Guide rollers keep a rail shuttle between two steel flanges. This is the metal core of such a roller.

- Two sealed bearings 6001 (12 x 28 x 8 mm) lie side by side inside it. Their outer rings turn with the roller.
- A polyurethane tread, 56 mm outside and 20 mm wide, is moulded round it. It must not creep sideways off the core.
- A fixed spacer of 16 mm diameter leaves through the upper side.
- The fixed pin's 16 mm head lies under the lower bearing and stands 2.5 mm high.
- Side load 300 N, speed about 1,400 rpm at 4 m/s, dusty hall.
- Tread and bearings must run true to each other.
- Annual need: 1,200.

Running true decides the form: the bearing seat and the outside are turned together in the first chucking, and the tread mould later centres the core by that same seat. I turn it from 6061 bar, 20 mm long like the tread.

The seat is 27.99 mm, a light press for the outer rings, and 18 mm deep with a small lead-in. The bearings fill 16 mm of it. They sit against a lip 2 mm thick at the top, whose 25 mm bore clears the 16 mm spacer. Below them 2 mm stays free, which shelters most of the pin's head.

Outside, the core is 42 mm, with a rib of 44 mm diameter and 12 mm width in the middle. The tread flows over both sides of the rib and is held sideways even if its bond weakens. It is 7 mm thick at the edges and 6 mm over the rib.

The model, in OpenSCAD:

```openscad
// Roller hub.

$fn = 96;

ROLLER_Z = 3;
ROLLER_H = 20;
ROLLER_HUB_D = 42;
ROLLER_BEARING = [12, 28, 8];  // 6001
ROLLER_BEARING_Z = 5;

ROLLER_SEAT_Z = ROLLER_BEARING_Z + 2 * ROLLER_BEARING[2];
ROLLER_RIB = [44, 4];  // its diameter, and its distance from each face; it keys the tread
ROLLER_OUTSIDE = [
    [ROLLER_HUB_D / 2, ROLLER_Z],
    [ROLLER_HUB_D / 2, ROLLER_Z + ROLLER_RIB[1]],
    [ROLLER_RIB[0] / 2, ROLLER_Z + ROLLER_RIB[1]],
    [ROLLER_RIB[0] / 2, ROLLER_Z + ROLLER_H - ROLLER_RIB[1]],
    [ROLLER_HUB_D / 2, ROLLER_Z + ROLLER_H - ROLLER_RIB[1]],
    [ROLLER_HUB_D / 2, ROLLER_Z + ROLLER_H],
];
ROLLER_INSIDE = [  // from the top down
    [12.5, ROLLER_Z + ROLLER_H],
    [12.5, ROLLER_SEAT_Z],
    [ROLLER_BEARING[1] / 2 - 0.005, ROLLER_SEAT_Z],
    [ROLLER_BEARING[1] / 2 - 0.005, ROLLER_Z + 0.5],
    [ROLLER_BEARING[1] / 2 + 0.5, ROLLER_Z],
];

rotate_extrude()
    polygon(concat(ROLLER_OUTSIDE, ROLLER_INSIDE));
```
